Substrates sometimes break in a coating tool and fall into the vacuum pump below. We need the screen that lies in the pump's inlet, over a rotor turning at 36,000 rpm.

- No piece wider than 6 mm may pass. A long, narrower sliver passing end on is accepted.
- Gas must pass freely: at least 70 % open area in the mesh.
- Seat: a flat ledge from 240 to 252.4 mm diameter, 9.5 mm below the inlet face. A wire ring holds the rim from above, from 249.6 mm outward.
- A stainless rib, 246 mm long, 4.76 mm thick and 8.5 mm high, is joined on edge to the upper face, across the centre. It carries falls of up to 100 N; the screen itself only stops splinters.
- Rib and screen must stay below the inlet face, which leaves 1 mm for the screen.
- Vacuum, process gas, 80 °C bake.
- 400 a year, without a dedicated mould.

Hexagonal cells 5 mm across flats measure 5 / cos 30° = 5.8 mm across corners, just under the 6 mm limit. At 5.2 mm they would reach 6.0 mm. On a 5.8 mm pitch the mesh is (5 / 5.8)² = 74 % open.

The screen is 304 sheet, 0.61 mm thick, cut on a turret punch, which repeats one small hexagonal tool. The webs between cells are 0.8 mm wide. They stay wider than the sheet is thick, so they survive the punching. 304 also welds to the stainless rib.

The disc is 252 mm across and drops into its seat with 0.2 mm play on the radius. Outside the outermost cells at least 2 mm of rim stays closed, for the ledge and the wire ring.

The middle row of cells is left out. The rib would cover most of it anyway, and the closed band gives the welds metal to hold.

The model, in FreeCAD:

```python
"""Splinter guard."""

import math
import FreeCAD as App
import Part
from FreeCAD import Vector

GUARD_R = 126
GUARD_T = 0.61
CELL, CELL_PITCH, MESH_R = 5, 5.8, 121


def circle_of(r, n, start=0):
    angles = [math.radians(start + 360 * k / n) for k in range(n)]
    return [Vector(r * math.cos(a), r * math.sin(a), 0) for a in angles]


def guard_rows():
    """The honeycomb, row by row: first cell and number of cells. The middle row stays shut under the strip."""
    rows, step = [], CELL_PITCH * math.sin(math.pi / 3)
    for j in range(-int(MESH_R / step), int(MESH_R / step) + 1):
        half, odd = (MESH_R ** 2 - (j * step) ** 2) ** 0.5 / CELL_PITCH, j % 2
        n = 2 * int(half + odd / 2) + 1 - odd
        if j:
            rows.append((-(n - 1) * CELL_PITCH / 2, j * step, n))
    return rows


# clockwise, as the holes of a face run
cell = circle_of(CELL / 2 / math.cos(math.pi / 6), 6, 30)[::-1]
cells = [
    Part.makePolygon([p + Vector(x + k * CELL_PITCH, y, 0) for p in cell + cell[:1]])
    for x, y, n in guard_rows()
    for k in range(n)
]
rim = Part.Wire([Part.makeCircle(GUARD_R)])
guard = Part.Face([rim] + cells).extrude(Vector(0, 0, GUARD_T))

result = guard
Part.show(result)
```
